On the side of a paint spray gun, the painter turns a small valve by hand to feed air to the jets that flatten the spray; 20,000 are needed a year. Its seat is the mouth of a 4 mm air bore, flared at 45° to 4.8 mm, at the floor of a 9 mm chamber; outward from the mouth, a fixed bush has an M6 x 0.75 thread from 3.1 to 9.8 mm, a smooth 6.6 mm bore to 15.4 mm, and its outer face at 16 mm. The valve must go from shut to open, feeding jets of 5.3 mm² in all, in three turns or less, keep its setting, hold up to 6.9 bar and never screw right out.

Knob and spindle are one piece, turned from brass C360 and nickel plated. The tip is a 45° cone from 3 to 5 mm, which closes on the flared mouth.

A groove 1 mm from the seat takes a 3.2 mm DIN 6799 clip. The clip meets the bush's inner end after 1.5 mm, which is two turns and keeps the spindle in. The gap at the seat is then over 10 mm², about twice the jets.

A 4 x 1.5 O-ring lies in a groove 4.2 mm across. The 6.6 mm bore leaves it 1.2 mm, a squeeze of 20%, which seals the air and also holds the setting. The groove lies at 11.6 to 13.6 mm when shut and 13.1 to 15.1 mm when open, so it never leaves the smooth bore. The head is 17.5 mm across for the fingers, and stays 0.6 mm clear of the bush when shut.

The part in FreeCAD (millimetres):

```python
"""Fan knob."""

import FreeCAD as App
import Part
from FreeCAD import Vector

M6 = (6, 0.75)
RELIEF = 1.2
CLIP_D, CLIP_GROOVE = 3.2, 0.65  # DIN 6799
FAN_CLIP, FAN_SEAL, FAN_SHANK = 1, 12.6, 16.6

MALE = {"Fan knob": (*M6, 2.1, 9.3)}


def turn(*corners):
    """Revolves corners (diameter, z), closed along the z axis."""
    ends = [(0, corners[-1][1]), (0, corners[0][1])]
    profile = [Vector(d / 2, 0, z) for d, z in [*corners, *ends]]
    face = Part.Face(Part.makePolygon(profile + profile[:1]))
    return face.revolve(Vector(0, 0, 0), Vector(0, 0, 1), 360)


def root(thread):
    return round(thread[0] - 1.4 * thread[1], 1)


def stub(name, relief=RELIEF):
    """The corners of a piece's male thread, from the chamfer on its tip to the relief under its shoulder."""
    d, pitch, start, end = thread = MALE[name]
    crest = [(root(thread), start), (d, start + (d - root(thread)) / 2), (d, end)]
    return crest + [(root(thread), end), (root(thread), end + relief)]


def groove(d, start, end):
    base = Vector(0, 0, start)
    return Part.makeCylinder(20, end - start, base).cut(Part.makeCylinder(d / 2, end - start, base))


knob = (  # spindle
    turn((3, -0.9), (root(M6), 0.1), *stub("Fan knob"), (6.5, MALE["Fan knob"][3] + RELIEF), (6.5, FAN_SHANK),
         (16.7, FAN_SHANK), (17.5, FAN_SHANK + 0.4), (17.5, FAN_SHANK + 2.7), (16.9, FAN_SHANK + 3))
    .cut(groove(CLIP_D, FAN_CLIP, FAN_CLIP + CLIP_GROOVE))
    .cut(groove(4.2, FAN_SEAL - 1, FAN_SEAL + 1))
)

result = knob
Part.show(result)
```
